Slag and small cut-outs drop through the bed of a laser cutter. Design the tray that catches them; three run in a train along the floor, 600 trays a year.

Datum: floor level and the tray's centre. Four weld-on castors, 90 mm high, go under it at 760 mm to each side and 350 mm fore and aft. Side guides leave a way 1732 mm wide, and the opening through which the train leaves is 190 mm high. Trays follow each other at 1100 mm. A link 260 mm long joins neighbours, held by two M8 screws at each end, 64 mm apart and 135 mm above the floor. The draw force passes through these screws.

Reckon with 100 kg of hot, sharp scrap, spread out.

The way and the link fix most of the outline: 1720 mm wide leaves 6 mm each side, and 1100 less the 260 mm link leaves 840 mm of length. On 90 mm castors a wall of 95 mm passes the opening with 5 mm to spare.

The tray is one laser-cut blank of 2 mm S235 with four sides bent up. The walls are also its beams. Each long wall takes half of 100 kg over 1520 mm between castors, about 95 N m, which is some 32 MPa.

The floor between the walls will dish under load, which does no harm so far above the ground. The corners stay open by a few millimetres, so no welding is needed there, but fine dust can trickle out. Two 9 mm holes in each long wall, 45 mm above the tray's underside, take the link screws.

The part in build123d (millimetres):

```python
"""Scrap trolley. The origin is the middle of the tray's underside, 90 above the floor; x runs across the way, y along it."""

import math
from itertools import product as combinations
from build123d import *

Y = Vector(0, 1, 0)
Z = Vector(0, 0, 1)
CUT, STANDING = Mode.SUBTRACT, (Align.CENTER, Align.CENTER, Align.MIN)
SIDES = (1, -1)  # the long walls, at +y and -y
CLEAR = {3: 3.4, 4: 4.5, 5: 5.5, 6: 6.6, 8: 9, 10: 11, 12: 13, 16: 17.5}


def at(x=0, y=0, z=0, up=Z, along=None):
    return Plane((x, y, z), x_dir=along, z_dir=up).location


def both(size, middle=0):
    return [middle + size, middle - size]


def grid(xs, ys, zs):
    return [Vector(p) for p in combinations(*[v if isinstance(v, (list, tuple)) else [v] for v in (xs, ys, zs)])]


TROLLEY, TROLLEY_T = (1720, 840, 95), 2
CASTOR_H = 90
HITCH_Z = CASTOR_H + 45
HITCH_SCREWS = grid(both(32), 0, 0)


def outline(corners):
    """A face through corners (x, y) or (x, y, radius)."""
    points = [tuple(c[:2]) for c in corners]
    if sum(a[0] * b[1] - a[1] * b[0] for a, b in zip(points, points[1:] + points[:1])) < 0:
        points.reverse()
    with BuildSketch(mode=Mode.PRIVATE) as face:
        Polygon(*points, align=None)
        for radius in sorted({c[2] for c in corners if len(c) > 2}):
            spots = [c[:2] for c in corners if c[2:] == (radius,)]
            fillet([v for v in face.vertices() if any(math.dist((v.X, v.Y), p) < 1e-4 for p in spots)], radius)
    return face.sketch


def slab(corners, span, plane=Plane.XY, mode=Mode.ADD):
    """Extrudes an outline between two heights over a plane."""
    extrude(plane.offset(min(span)) * outline(corners), amount=abs(span[1] - span[0]), dir=plane.z_dir, mode=mode)


def across(corners, ys, mode=Mode.ADD):
    """Extrudes an outline in x and z between two values of y."""
    slab(corners, (-ys[0], -ys[1]), Plane.XZ, mode)


def along(corners, xs, mode=Mode.ADD):
    """Extrudes an outline in y and z between two values of x."""
    slab(corners, xs, Plane.YZ, mode)


def folded(path, t, radius=None):
    """The section of a bent sheet that lies left of path; radius is the inner one."""
    radius, points = radius or t, [Vector(p) for p in path]
    lefts = [Z.cross(b - a).normalized() for a, b in zip(points, points[1:])]
    near, far = [], []
    for p, a, b in zip(points, lefts[:1] + lefts, lefts + lefts[-1:]):
        q, turn = p + (a + b) * (t / (1 + a.dot(b))), a.cross(b).Z
        radii = [(), ()] if abs(turn) < 1e-9 else [(radius + t,), (radius,)][:: 1 if turn > 0 else -1]
        near.append((p.X, p.Y, *radii[0]))
        far.append((q.X, q.Y, *radii[1]))
    return near + far[::-1]


def rods(points, way, d, length, mode=Mode.ADD):
    with Locations(*[at(*p, up=way) for p in points]):
        Cylinder(d / 2, length, align=STANDING, mode=mode)


def holes(points, way, d, depth):
    rods(points, way, d, depth, CUT)


def level(points, x=None, y=None, z=None):
    """The same pattern on another face."""
    return [Vector(p.X if x is None else x, p.Y if y is None else y, p.Z if z is None else z) for p in points]


x, y, h = TROLLEY[0] / 2, TROLLEY[1] / 2, TROLLEY[2]
with BuildPart() as tray:
    along(folded([(-y, h), (-y, 0), (y, 0), (y, h)], TROLLEY_T), both(x - 6))
    across(folded([(-x, h), (-x, 0), (x, 0), (x, h)], TROLLEY_T), both(y - 6))
    for s in SIDES:
        holes(level(HITCH_SCREWS, y=s * y, z=HITCH_Z - CASTOR_H), -Y * s, CLEAR[8], TROLLEY_T)

result = tray.part
```
